A 15.3 kg battery is lowered by hand into a sheet-metal cradle on a drone, several times an hour, and plugs itself in at the bottom. One rail on each side wall leads it.

Requirements:
- Battery: 336 mm high. A groove in each side, 26 mm wide and 10.5 mm deep, with a mouth that flares over its lowest 24 mm. The battery's side runs 2 mm from the cradle's wall.
- Cradle: wall 3 mm thick and 152 mm high above the floor, reachable from outside.
- The socket's contacts begin 28 mm above the floor. The battery must be in line well before that.
- The rails alone hold the battery fore, aft and sideways, at up to 285 N in all.
- It must slide without grease, with grit and dried spray on it.
- 2,000 a year.

Acetal slides dry, hardly swells in water and is gentle on the battery's case, so the rail needs no grease that would collect grit. The section is a plain rectangle, 25 × 12 mm, so it is sawn from bar and needs no mould. Stock bar comes oversize, by more than the gaps below allow, so it is planed to 25 × 12 mm.

In the 26 mm groove it has 0.5 mm of play on each side. It reaches 10 mm into the groove and stays 0.5 mm off its bottom. Fore and aft, half of 285 N falls on each rail, but it acts at the battery's middle, 168 mm above the floor and 16 mm above the rail's top. So the battery tips: it bears on the rail's top end and, the other way, where the groove's flare ends, 24 mm above the floor. With the upper load taken 5 mm below the rail's end, that is 142.5 × 144 / 123 = 167 N. On 10 × 10 mm it makes 1.7 MPa. Sideways, one rail takes it all, 285 × 144 / 123 = 334 N, but on its 25 mm wide sliding face: on 25 × 10 mm that is 1.3 MPa. Acetal bears both easily.

The rail is 142 mm long and ends level with the top of the wall. The battery's flared mouth finds it there, and after 24 mm the battery is in place to 0.5 mm, still 100 mm above the socket. Over those 100 mm the groove's straight part brings it upright, to 1 mm in 100.

Three M5 threads take screws from outside the wall. They run right through the rail, so the screws must be 14 mm long: these end 1 mm short of the sliding face, where 16 mm ones would stand out by 1 mm and jam the battery. The sliding face has no screw heads to catch on.

The model, in CadQuery:

```python
"""Battery guide. A slide rail on each side of the cradle. The two take the battery's weight fore, aft and sideways, and have it in line before it meets the socket.

z is the height above the ground on which the drone stands; the cradle's floor lies at z = 464. The face at +x lies against the cradle's wall."""

import cadquery as cq

GUIDE_Y = (272, 297)
GUIDE_T = 12
GUIDE_Z = (474, 616)
GUIDE_SCREWS = (492, 545, 598)

result = (
    cq.Workplane("XY", origin=(0, 0, GUIDE_Z[0]))
    .box(GUIDE_T, GUIDE_Y[1] - GUIDE_Y[0], GUIDE_Z[1] - GUIDE_Z[0], centered=(True, True, False))
    .copyWorkplane(cq.Workplane("YZ", origin=(GUIDE_T / 2, 0, 0)))
    .pushPoints([(0, z) for z in GUIDE_SCREWS])
    .hole(5)
)
```
